The faceplate of a welding turntable is bolted on a hub plate. The two have to be centred on each other, and the operator wants a round recess in the middle to locate work.

Heights are from the hub plate's underside:
- hub plate: 26 thick, with a bore of 195;
- faceplate: lies on the hub plate, 24 thick there, with a bore of 195;
- the recess is to be 195 across and 12 deep;
- a purge hose needs a passage of at least 60 mm;
- current brushes run on the hub plate's underside from a radius of 119 outward;
- with the table upright, faceplate and work pull sideways with 34 kN, should the bolts slip;
- one per machine, 120 a year.

One turned piece can centre both plates and floor the recess. Its body is 194.9 across, a close fit in both bores, and 38 high: 26 through the hub plate and 12 into the faceplate. The upper 12 mm of the faceplate's bore stay open as the recess. If the bolts slip, 34 kN on 195 x 12 mm makes 15 MPa.

A flange below, 210 across and 8 thick, stops against the hub plate and is welded there. Its radius of 105 leaves 14 mm for the weld before the brush track begins.

The 70 mm bore passes the hose, and its edges are chamfered by 1 mm so that they don't cut it. I turn the piece from S355 round bar, which welds without preheat. Body and bore are cut in one chucking, so work can be centred in the recess or on the 70 mm bore: the recess wall is the faceplate's, and the 0.1 mm of play round the body lets it lie at most 0.05 mm off the bore's centre.

The part in OpenSCAD (millimetres):

```openscad
// Centre plug. Welded into the hub plate at its flange; what stands out of it centres the faceplate.

$fn = 360;

FACE_Z = 183; // table face above the tilt axis
RUN = 0.1;
LEAD = 1;
TABLE_T = 25;
TABLE_SEAT_DEPTH = 1;
RECESS_D = 195;
RECESS_DEPTH = 12;
CENTRE_HOLE = 70;
HUB_T = 26;
CENTRE_FLANGE_D = 210;
CENTRE_FLANGE_T = 8;
HUB_Z = FACE_Z - TABLE_T + TABLE_SEAT_DEPTH - HUB_T;
CENTRE_H = FACE_Z - RECESS_DEPTH - HUB_Z;

module plug() {
    bore_r = CENTRE_HOLE / 2;
    flange_r = CENTRE_FLANGE_D / 2;
    centre_r = (RECESS_D - RUN) / 2;

    rotate_extrude()
        polygon([
            [bore_r + LEAD, -CENTRE_FLANGE_T],
            [flange_r, -CENTRE_FLANGE_T],
            [flange_r, 0],
            [centre_r, 0],
            [centre_r, CENTRE_H - LEAD],
            [centre_r - LEAD, CENTRE_H],
            [bore_r + LEAD, CENTRE_H],
            [bore_r, CENTRE_H - LEAD],
            [bore_r, -CENTRE_FLANGE_T + LEAD]
        ]);
}

plug();
```
